- Closes a service opening in the side of a robot's cast column, and holds a rubber plug that can be pulled out by hand.
- Datum: centre of the opening, on the column's machined face.
- Column: round opening 78 mm across in a flat face 116 × 132 mm. Four M6 threads, 12 mm deep, at ±48 mm across and ±52 mm up.
- Plug (bought): snaps into a 70 mm hole in 3 mm sheet. Its bead behind the sheet is 73 mm across and its head in front 88 mm.
- Load: only the push and pull on the plug.
- Surroundings: weld dust and splashes. The space behind drains by itself and need not be sealed.
- Quantity: 1,500 a year.

The bought plug settles most of this: a 70 mm hole in 3 mm sheet. The plate is a flat laser-cut blank of DC01, deburred and powder coated. It has no bends, so it needs no tool.

The 70 mm hole sits centrally over the 78 mm opening. That leaves 2.5 mm round the plug's 73 mm bead, so the bead can spring open behind the sheet.

The outline is 120 × 134 mm with 10 mm corners. It covers the machined face and hides its edge. Four 7 mm holes take the M6 screws with 0.5 mm of play each way, enough for a cover that locates nothing. The screws lie 71 mm from the centre, well outside the plug's 88 mm head, so the plate can be unscrewed with the plug in place.

The part in OpenSCAD (millimetres):

```openscad
// Port plate.

$fn = 96;

port_sheet = 3;
plug_hole = 70;
width = 120;
height = 134;
corner_r = 10;
screw_hole = 7;
spots = [for (u = [-48, 48], v = [-52, 52]) [u, v]];
thick = port_sheet;
eps = 0.01;

module rounded_rectangle(size, r) {
    offset(r = r)
        square([size.x - 2 * r, size.y - 2 * r], center = true);
}

module hole(d) {
    translate([0, 0, -eps])
        cylinder(d = d, h = thick + 2 * eps);
}

difference() {
    linear_extrude(height = thick)
        rounded_rectangle([width, height], corner_r);

    for (p = spots)
        translate(p)
            hole(screw_hole);

    hole(plug_hole, $fn = 192);
}
```
